This part grips a syringe's plunger outside the housing and joins it to a carriage inside. Datum: syringe axis, underside of the thumb disc; x right, y back, z up.

The disc is up to 23 across and 1.5 thick and is slid in from the front by a gloved hand; it mustn't fall out. The front panel fills y 16 to 19. The only way through is a vertical slot from x 13 to the shell's wall at x 18. In the top position the slot ends at z 0.6, with a corner radius of 4.

The carriage offers a side face at x 13.5, y 27 to 73, z -9.4 to -0.4, with M3 threads at y 32, 43 and 66, z -4.4.

Force: 100 N up or down, 200 N at the peak. Splashes of acid occur. 80 a year.

The slot forces the shape: a fork outside and a thin blade through the wall. The blade is 3.5 thick, 0.5 from the panel and 1 from the shell. It is 9 high, so it stops 1 under the slot's end while the 15 high fork rises past it. A bevel clears the slot's round corner.

The force acts 15.25 beside the blade. At 200 N that twists it with 3,050 N mm, or 3,050 / (0.25 x 9 x 3.5²) = 111 MPa of shear, with bending on top and the bevel weakening it. 6061 would come close to yielding, so I mill it from 7075-T6 and anodise it.

The disc sits in a slot 24 wide and 2 high with lead-ins in floor and roof, and the plunger's stem in a fork of 16. A hole in the left prong takes a ball catch that closes behind the stem. Three countersunk M3 screws hold the blade.

The part in FreeCAD (millimetres):

```python
"""Plunger clamp."""

import math
import FreeCAD as App
import Part
from FreeCAD import Vector

WIDTH = 190
DEPTH = 190
GAP = 0.5  # seam between the shell and the panels
WELL_X, WELL_Y = 73, -71  # the syringe's axis, from the middle of the machine; the blade's x and y below count from there too
CLAMP_Z, CLAMP_H = 212, 15
CLAMP_R, CLAMP_CENTRE, CLAMP_BACK = 15, 1.5, 15  # nose radius; its centre and the back face, from the syringe's axis
FORK_W, PRONG_R = 16, 1.5
THUMB_D, THUMB_Z, THUMB_T = 24, 9.4, 2  # takes the thumb disc of a 20 mL syringe
THUMB_RAMPS = [(THUMB_Z, -12, -7.5, -1), (THUMB_Z + THUMB_T, -22, -3.5, 0.4)]  # lead-ins in floor and roof: level, the disc's middle where it ends, run, rise
DETENT_Y, DETENT_Z = -2, 5  # a ball in the left prong closes behind the plunger's neck
NICK_Z, NICK_Y, NICK_T, CLAMP_EDGE = 3.7, -8.7, 1.6, 1
CROWN_Y, CROWN_R = 7, 80
BLADE_X, BLADE_T, BLADE_END = 86.5, 3.5, 0
BLADE_H, BLADE_RELIEF = 9, 2.7  # the blade is lower than the clamp, which can so rise past the slot's end
BLADE_BEVEL, BLADE_BEVEL_Y = 2.5, (-55.5, -51.5)  # clears the slot's round corner
BLADE_SCREWS = (-39, -28, -5)  # y
BLADE_Z = CLAMP_Z + (CLAMP_EDGE + BLADE_H) / 2
CLEAR = {2: 2.4, 3: 3.4, 4: 4.5}
SINK = {3: 6.72, 4: 8.96}  # ISO 10642
LEFT = Vector(-1, 0, 0)
RIGHT = Vector(1, 0, 0)


def polar(radius, angle, x=0, y=0):
    return Vector(x + radius * math.cos(math.radians(angle)), y + radius * math.sin(math.radians(angle)), 0)


def slot(x, y, z, length, radius):
    """The outline of a level slot; its round ends have their centres at y and y - length."""
    a, b = Vector(x + radius, y, z), Vector(x - radius, y, z)
    c, d = Vector(x - radius, y - length, z), Vector(x + radius, y - length, z)
    return Part.Wire([
        Part.Arc(a, Vector(x, y + radius, z), b).toShape(),
        Part.LineSegment(b, c).toShape(),
        Part.Arc(c, Vector(x, y - length - radius, z), d).toShape(),
        Part.LineSegment(d, a).toShape(),
    ])


def bore(shape, mouths, way, d, depth, mouth=0, angle=90):
    """Holes from a face that looks along way; mouth is the diameter of a countersink or lead-in."""
    for p in mouths:
        shape = shape.cut(Part.makeCylinder(d / 2, depth, p, way * -1))
        if mouth:
            height = (mouth - d) / 2 / math.tan(math.radians(angle / 2))
            shape = shape.cut(Part.makeCone(mouth / 2, d / 2, height, p, way * -1))
    return shape


def clamp_blank():
    """The clamp with square edges; origin on the syringe's axis, in its underside."""
    inner, outer = BLADE_X - WELL_X, BLADE_X + BLADE_T - WELL_X
    heel = Vector(outer, CLAMP_BACK - 2, 0)
    reach = math.hypot(heel.x, heel.y - CLAMP_CENTRE)
    tangent = math.degrees(math.atan2(heel.y - CLAMP_CENTRE, heel.x) - math.acos(CLAMP_R / reach))
    nose = [polar(CLAMP_R, angle, 0, CLAMP_CENTRE) for angle in (180, 270, tangent)]
    corner = [polar(3, angle, 3 - CLAMP_R, CLAMP_BACK - 3) for angle in (90, 135, 180)]
    # cutter relief beside the blade
    relief_right = [polar(BLADE_RELIEF, angle, inner - BLADE_RELIEF, CLAMP_BACK) for angle in (0, -45, -90)]
    relief_left = [polar(BLADE_RELIEF, angle, inner - 7 + BLADE_RELIEF, CLAMP_BACK) for angle in (270, 225, 180)]
    blade = [nose[2], heel, Vector(outer, BLADE_END - WELL_Y, 0), Vector(inner, BLADE_END - WELL_Y, 0), relief_right[0]]

    edges = [Part.Arc(*nose).toShape()]
    edges += [Part.LineSegment(p, q).toShape() for p, q in zip(blade, blade[1:])]
    edges += [
        Part.Arc(*relief_right).toShape(),
        Part.LineSegment(relief_right[2], relief_left[0]).toShape(),
        Part.Arc(*relief_left).toShape(),
        Part.LineSegment(relief_left[2], corner[0]).toShape(),
        Part.Arc(*corner).toShape(),
        Part.LineSegment(corner[2], nose[0]).toShape(),
    ]
    plan = Part.Face(Part.Wire(edges))

    # what stays below the roof
    roof = THUMB_Z + THUMB_T
    opening = Part.Face(slot(0, 0, 0, 2 * CLAMP_R, FORK_W / 2)).extrude(Vector(0, 0, roof))
    fork = plan.extrude(Vector(0, 0, roof)).cut(opening)
    tip_y = CLAMP_CENTRE - math.sqrt(CLAMP_R ** 2 - FORK_W ** 2 / 4)
    tips = [Vector(side * FORK_W / 2, tip_y, roof / 2) for side in (-1, 1)]
    fork = fork.makeFillet(PRONG_R, [e for e in fork.Edges if any(e.CenterOfMass.distanceToPoint(p) < 0.01 for p in tips)])

    top = plan.translated(Vector(0, 0, roof)).extrude(Vector(0, 0, CLAMP_H - roof))
    clamp = fork.fuse(top).removeSplitter()

    clamp = clamp.cut(Part.Face(slot(0, 0, THUMB_Z, 2 * CLAMP_R, THUMB_D / 2)).extrude(Vector(0, 0, THUMB_T)))
    clamp = clamp.cut(Part.makeBox(2 * WIDTH, WIDTH + NICK_Y, NICK_T, Vector(-WIDTH, -WIDTH, NICK_Z)))
    clamp = bore(clamp, [Vector(-CLAMP_R, DETENT_Y, DETENT_Z)], LEFT, 4, CLAMP_R)

    # the roof falls away toward the front
    arc = [polar(CROWN_R, angle, CROWN_Y, CLAMP_H - CROWN_R) for angle in (90, 100, 110)]
    arc = [Vector(-WIDTH, p.x, p.y) for p in arc]
    above = [arc[2], Vector(-WIDTH, arc[2].y, CLAMP_H + 1), Vector(-WIDTH, CROWN_Y, CLAMP_H + 1), arc[0]]
    crown = Part.Wire([Part.Arc(*arc).toShape()] + [Part.LineSegment(p, q).toShape() for p, q in zip(above, above[1:])])
    clamp = clamp.cut(Part.Face(crown).extrude(Vector(2 * WIDTH, 0, 0)))

    # room above the blade, from the middle of the relief
    clamp = clamp.cut(Part.makeBox(WIDTH, DEPTH, CLAMP_H, Vector(inner - 7 / 2, CLAMP_BACK - BLADE_RELIEF, BLADE_H)))
    clamp = bore(clamp, [Vector(outer, y - WELL_Y, BLADE_Z - CLAMP_Z) for y in BLADE_SCREWS], RIGHT, CLEAR[3], BLADE_T, SINK[3])
    return clamp.removeSplitter()


clamp = clamp_blank()
clamp = clamp.makeChamfer(CLAMP_EDGE, [e for e in clamp.Edges if e.BoundBox.ZMax < 0.1])
for level, end, run, rise in THUMB_RAMPS:
    ramp = Part.Face(slot(0, end, level, 2 * CLAMP_R, THUMB_D / 2)).extrude(Vector(0, run, rise))
    clamp = clamp.cut(ramp)

bevel_x, bevel_y = BLADE_X - GAP - WELL_X, BLADE_BEVEL_Y[1] - WELL_Y
bevel_length = BLADE_BEVEL_Y[1] - BLADE_BEVEL_Y[0]
bevel_depth = BLADE_BEVEL + GAP / 2
bevel = Part.makeLoft([
    slot(bevel_x, bevel_y, BLADE_H - bevel_depth, bevel_length, BLADE_BEVEL + GAP - bevel_depth),
    slot(bevel_x, bevel_y, BLADE_H, bevel_length, BLADE_BEVEL + GAP),
], True, True)
clamp = clamp.cut(bevel)

result = clamp.removeSplitter()
Part.show(result)
```
